Three hundred times a year we need the body of a 9,000 rpm centrifuge rotor, which carries twelve tube holders at 30 degrees, weighs under 0.4 kg and stays under a third of yield. Heights run from the bottom of the hub, whose 36.02 mm spigot ends at 29 mm and takes four countersunk M4 screws on a 27 mm circle; a clamp screw with a 12 mm flange below that face and a 9 mm head above it must stay captive, with its top at 39 mm in reach of a key. Each holder swings from 45 to 90 degrees from the vertical about a point 41 mm from the axis and 50 mm up, hangs by a ball shoulder of R21.47 about that point on a head 23.4 mm wide, has a 16.5 mm neck below it and its centre of mass 23 mm out, pulls 800 N at speed, and lifts out by hand.

Twelve pulls of 800 N want a closed hoop, so this is a cup with an unbroken rim. It is aluminium 7075-T6, about 0.27 kg; steel would weigh 0.76. It is turned from billet, then the slots are milled.

Each slot is 17 mm wide and opens in a ball seat of R21.5 along its inner edges, which a ball mill can reach. Above each arch 6.2 mm of rim remains, about 30 mm² of section: 12 x 800 / 2π over that is 51 MPa. Bending and spin raise it to an estimated 155 MPa of the 168 allowed, which needs testing.

The outer corner is R21, so that the slot's low end reaches just past the holder's centre of mass and the holder lies on it.

The floor is 5 mm thick over the hub. Its 9.5 mm hole passes the screw's head but not its flange, and a 2 mm boss round the hole keeps a spill from running down it. Twelve small holes in the floor mark the places.

The model, in CadQuery:

```python
"""Bowl."""

from math import atan2, cos, degrees, hypot, isclose, radians, sin, sqrt, tan
import cadquery as cq

PLACES = 12
REST = 45  # a holder's angle from the shaft at standstill
PIVOT_R, PIVOT_Z = 41, 50  # centre of a holder's swing, and of the corner inside the bowl
BOWL_D, BASE_Z, RIM_Z, WALL, RIM_BREAK = 130, 26, 65, 5, 0.4  # the rim over the arches is the hoop: 155 MPa at top speed
CORNER_R = 21  # full enough for the slot's low end to reach past a holder's centre of mass
INSIDE_R = BOWL_D / 2 - WALL - PIVOT_R
FLOOR_D, FLOOR_Z = 77, 34  # the floor stands above a gutter, in which the heads lie
GUTTER_R = 3.2
SLOT_W, SLOT_PLAY, SLOT_BREAK = 17, 0.5, 0.4
END_PLAY = 0.05  # under the neck as it slides through the slot's low end
SLOT_RISE = (SLOT_PLAY / 2 - END_PLAY) / sin(radians(REST))  # the neck settles in the slot's low end and clears its arch
SEAT_R = 21.5  # ball seat along the slot's inner edges; it gets fresh silicone grease after every cleaning
POCKET_D = 26  # room for the head round the slot's low end
MARK_D, MARK_DEPTH, MARK_CIRCLE = 1.6, 2, 58  # a small hole at each place
REGISTER_DEPTH, KEY_HOLE_D = 3, 9.5
BOSS_D, BOSS_H, BOSS_R = 13, 2, 1.5  # keeps a spill out of the hub
HUB_D = 36
BOLTS, BOLT_CIRCLE, BOLT_START = 4, 27, 45
BOLT_HEAD_D = 8.96
BOLT_HOLE_D = 4.5
BOLT_SINK = 0.1  # heads lie just under the floor
DRILL_POINT = 118


def point(d, angle=DRILL_POINT):
    """The length of a drill's point."""
    return d / 2 / tan(radians(angle / 2))


def drilled(d, depth):
    """A blind drilled hole with its point, from z = 0 down."""
    return (
        cq.Workplane("XZ")
        .polyline([(0, 0), (0, -depth - point(d)), (d / 2, -depth), (d / 2, 0)])
        .close()
        .revolve(360, (0, 0, 0), (0, 1, 0))
    )


def slot():
    """The fan that a holder's neck sweeps; the origin is the pivot, +x is outward."""
    reach = SEAT_R + SLOT_W
    fan = (
        cq.Workplane("XZ", origin=(0, SLOT_W / 2, 0))
        .polyline([(0, 0), (reach * sin(radians(REST)), -reach * cos(radians(REST))), (reach, 0)])
        .close()
        .extrude(SLOT_W)
    )
    for angle in (REST, 90):
        neck = cq.Workplane("XY").circle(SLOT_W / 2).extrude(-reach)
        fan = fan.union(neck.rotate((0, 0, 0), (0, 1, 0), -angle))
    return fan.translate((0, 0, SLOT_RISE))


def seat():
    """The ball that a holder's head sweeps, in the frame of the resting holder."""
    pocket = (
        cq.Workplane("XY", origin=(SEAT_R, 0, -SEAT_R - 1))
        .slot2D(2 * SEAT_R + POCKET_D, POCKET_D)
        .extrude(2 * (SEAT_R + 1))
    )
    return (
        cq.Workplane("XY")
        .sphere(SEAT_R)
        .rotate((0, 0, 0), (0, 0, 1), 90)
        .rotate((0, 0, 0), (1, 0, 0), 90)
        .intersect(pocket)
        .edges("<Z")
        .fillet(GUTTER_R)
    )


def bowl_section():
    """Half section of the bowl without slots and holes."""
    outer_r, inner_r = BOWL_D / 2, BOWL_D / 2 - WALL

    # centre of the gutter's round, between the floor's sloping foot and the inside corner
    c, s = cos(radians(REST)), sin(radians(REST))
    across = GUTTER_R - (PIVOT_R - FLOOR_D / 2) * c - (PIVOT_Z - FLOOR_Z) * s
    along = sqrt((INSIDE_R - GUTTER_R) ** 2 - across**2)
    dx, dz = across * c + along * s, across * s - along * c
    stretch = INSIDE_R / (INSIDE_R - GUTTER_R)
    gutter_outer = (PIVOT_R + dx * stretch, PIVOT_Z + dz * stretch)
    gutter_inner = (PIVOT_R + dx - GUTTER_R * c, PIVOT_Z + dz - GUTTER_R * s)

    return (
        cq.Workplane("XZ")
        .moveTo(0, BASE_Z)
        .lineTo(outer_r - CORNER_R, BASE_Z)
        .tangentArcPoint((outer_r, BASE_Z + CORNER_R), relative=False)
        .lineTo(outer_r, RIM_Z - RIM_BREAK)
        .lineTo(outer_r - RIM_BREAK, RIM_Z)
        .lineTo(inner_r + RIM_BREAK, RIM_Z)
        .lineTo(inner_r, RIM_Z - RIM_BREAK)
        .lineTo(inner_r, PIVOT_Z)
        .tangentArcPoint(gutter_outer, relative=False)
        .tangentArcPoint(gutter_inner, relative=False)
        .lineTo(FLOOR_D / 2, FLOOR_Z)
        .lineTo(BOSS_D / 2 + BOSS_R, FLOOR_Z)
        .tangentArcPoint((BOSS_D / 2, FLOOR_Z + BOSS_R), relative=False)
        .lineTo(BOSS_D / 2, FLOOR_Z + BOSS_H)
        .lineTo(0, FLOOR_Z + BOSS_H)
        .close()
    )


def on_outside(edge):
    """Whether an edge of a slot lies in the bowl's outer wall or corner."""
    x, y, z = edge.positionAt(0.5).toTuple()
    pitch = 360 / PLACES
    from_place = abs((degrees(atan2(y, x)) + pitch / 2) % pitch - pitch / 2)
    return from_place < pitch / 3 and isclose(
        hypot(hypot(x, y) - BOWL_D / 2 + CORNER_R, min(z - BASE_Z - CORNER_R, 0)), CORNER_R, abs_tol=0.01
    )


def at_places(tool, radius, z):
    """A copy of a tool at each place."""
    return (
        cq.Workplane("XY", origin=(0, 0, z))
        .polarArray(radius, 0, 360, PLACES)
        .eachpoint(lambda loc: tool.val().moved(loc), True)
    )


section, fan, ball, mark = bowl_section(), slot(), seat(), drilled(MARK_D, MARK_DEPTH)

# the seam lies between two slots
bowl = section.revolve(360, (0, 0, 0), (0, 1, 0)).rotate((0, 0, 0), (0, 0, 1), 180 / PLACES)
bowl = bowl.cut(at_places(fan, PIVOT_R, PIVOT_Z))
bowl = bowl.edges().filter(on_outside).chamfer(SLOT_BREAK)
bowl = bowl.cut(at_places(ball.rotate((0, 0, 0), (0, 1, 0), -REST), PIVOT_R, PIVOT_Z))
bowl = bowl.cut(cq.Workplane("XY", origin=(0, 0, BASE_Z)).circle(HUB_D / 2).extrude(REGISTER_DEPTH))
bowl = bowl.cut(cq.Workplane("XY", origin=(0, 0, BASE_Z)).circle(KEY_HOLE_D / 2).extrude(RIM_Z - BASE_Z))
bowl = (
    bowl.copyWorkplane(cq.Workplane("XY", origin=(0, 0, FLOOR_Z)))
    .polarArray(BOLT_CIRCLE / 2, BOLT_START, 360, BOLTS)
    .cskHole(BOLT_HOLE_D, BOLT_HEAD_D + 2 * BOLT_SINK, 90)
)
bowl = bowl.cut(at_places(mark, MARK_CIRCLE / 2, FLOOR_Z))

result = bowl
```
